In a toy boat the battery lies in a pocket under the hull, and its two supply leads, each 1.6 mm across, rise into the dry hull through a tube; this part closes the tube around them. The tube's mouth has a bore of 5.6 mm that narrows by 0.6° a side going down, with a 0.4 mm chamfer at the edge. Should the battery hatch leak, about 20 mm of water stands against the seal. The leads pass before their ends are crimped, and may be tugged when the pack is changed. One per boat, 50,000 a year.

Two leads side by side leave gaps that one round hole can't close. The plug therefore has a separate 1.6 mm hole for each, 2.4 mm apart. That leaves 0.8 mm of rubber between the leads and 0.95 mm outside them.

It is moulded in TPE, 5.9 mm across for the 5.6 mm bore. The 0.3 mm of squeeze seals the outside and at the same time closes the holes onto the leads, so no sealant is needed and the plug can be taken out. With so little water pressure, 4.5 mm of length is enough to seal. It is not enough to hold the leads against a tug: in TPE of about 50 Shore A the squeeze presses with some 0.25 MPa, which on the 45 mm² round both leads, at a friction coefficient of 0.5, holds only about 6 N, and a pull at the pack can reach 20 N. A 2.5 mm cable tie is therefore drawn tight round both leads just above the plug; with its head it is too wide for the 5.6 mm bore, and stops them at the tube's mouth. Tightened to 40 N, about half its strength, it presses on the leads with 2π × 40 N, or 250 N in all, which at a friction coefficient of 0.3 holds some 75 N. It stands about 5 mm high, and the deck leaves 8.4 mm over the mouth. The tie is a bought part; the model below holds only the plug.

The last 0.7 mm tapers to 5.4 mm, which enters the mouth easily. The bore narrows on the way down, so the grip grows as the plug goes in. The mould's core carries one pin for each lead.

The model, in build123d:

```python
"""Tube plug. z = 0 lies at the tube's mouth and z runs down into the bore, so the tapered end goes in first.

The cable tie that stops the leads sits on the face at z = 0.
"""

from build123d import *

SUPPLY_D = 1.6
LEAD_BORE = 5.6
LEAD_PLUG_L = 4.5
CUT = Mode.SUBTRACT


def polygon(points, r=0):
    with BuildSketch() as sketch:
        Polygon(*points, align=None)
        if r:
            fillet(sketch.vertices(), r)
    return sketch.sketch


def turned(points, r=0, arc=360):
    """(radius, z) points revolved about z."""
    return Solid.revolve(Plane.XZ * polygon(points, r).face(), arc, Axis.Z)


bore = LEAD_BORE
lead = SUPPLY_D
pitch = SUPPLY_D + 0.8
rows = 1

r = bore / 2 + 0.15
with BuildPart() as plug:
    add(turned([(0, 0), (r, 0), (r, LEAD_PLUG_L - 0.7), (r - 0.25, LEAD_PLUG_L), (0, LEAD_PLUG_L)]))
    with BuildSketch():
        with GridLocations(pitch, pitch, 2, rows):
            Circle(lead / 2)
    extrude(amount=LEAD_PLUG_L, mode=CUT)

result = plug.part
```
